In a hydraulic bending tool, this ring guides a chromed rod of 31.96 mm that travels 65 mm at 15 mm/s in mineral oil, with up to 4 kN of side load, and it forms the rear wall of the rod seal's groove, which is 38 mm across. It sits in a 42 mm bore that runs from that groove 5.5 mm back to the floor of a spring room, where it must centre an outer spring of 44 mm inside diameter and give an inner spring, 42 mm outside and 34.8 mm inside, a square seat no more than 8.3 mm behind the groove. We need 3,000 a year.

Side load sets the material and length. Phosphor bronze runs well on chrome, and 7.5 mm of full bore carries 4,000 / (32 × 7.5) = 17 N/mm².

The ring is 8 mm long, so it stands 2.5 mm proud of the spring room's floor. That rim centres the outer spring with 1 mm of room all round, and its end face seats the inner one.

It is turned from tube, bore and outside in one chucking. The outside is 42.05 mm, for a press fit with 0.05 mm of interference, and has a 1 mm lead. Pressing closes the bore by about 0.04 mm, so it is turned to 32.06 mm and ends at 32.02 mm, 0.06 mm over the rod. The bore's edge stays sharp at the seal, to keep the bearing's length, but free of burrs, since the seal's lips face it. Oil from the spring room presses the seal forward, away from this edge; the rear edge is eased.

The part in CadQuery (millimetres):

```python
"""Guide bush. Bears the rod's side load, and shuts the rod seal in."""

import cadquery as cq

BUSH_D = 42
BUSH_L = 8
BUSH_TIGHT = 0.05
ROD_D = 32
ROD_PLATED_D = ROD_D - 0.04
ROD_PLAY = 0.06
BUSH_CLOSES = 0.04  # the bush's bore is drawn and turned larger by what its press takes
GROOVE_R = 0.6
BUSH_PROFILE = [(BUSH_D / 2 - GROOVE_R, 0), ((BUSH_D + BUSH_TIGHT) / 2, 1), ((BUSH_D + BUSH_TIGHT) / 2, BUSH_L)]
BUSH_BORE_R = (ROD_PLATED_D + ROD_PLAY + BUSH_CLOSES) / 2  # as turned; once pressed in, the bore is 32 H7
BUSH_BORE = [(BUSH_BORE_R, 0), (BUSH_BORE_R, BUSH_L - 0.5), (BUSH_BORE_R + 0.3, BUSH_L)]


def turn_z(profile):
    """Revolves a half section (r, z) about z."""
    return cq.Workplane("XZ").polyline(profile).close().revolve(360, (0, 0), (0, 1))


bush = turn_z(BUSH_PROFILE + BUSH_BORE[::-1])

result = bush
```
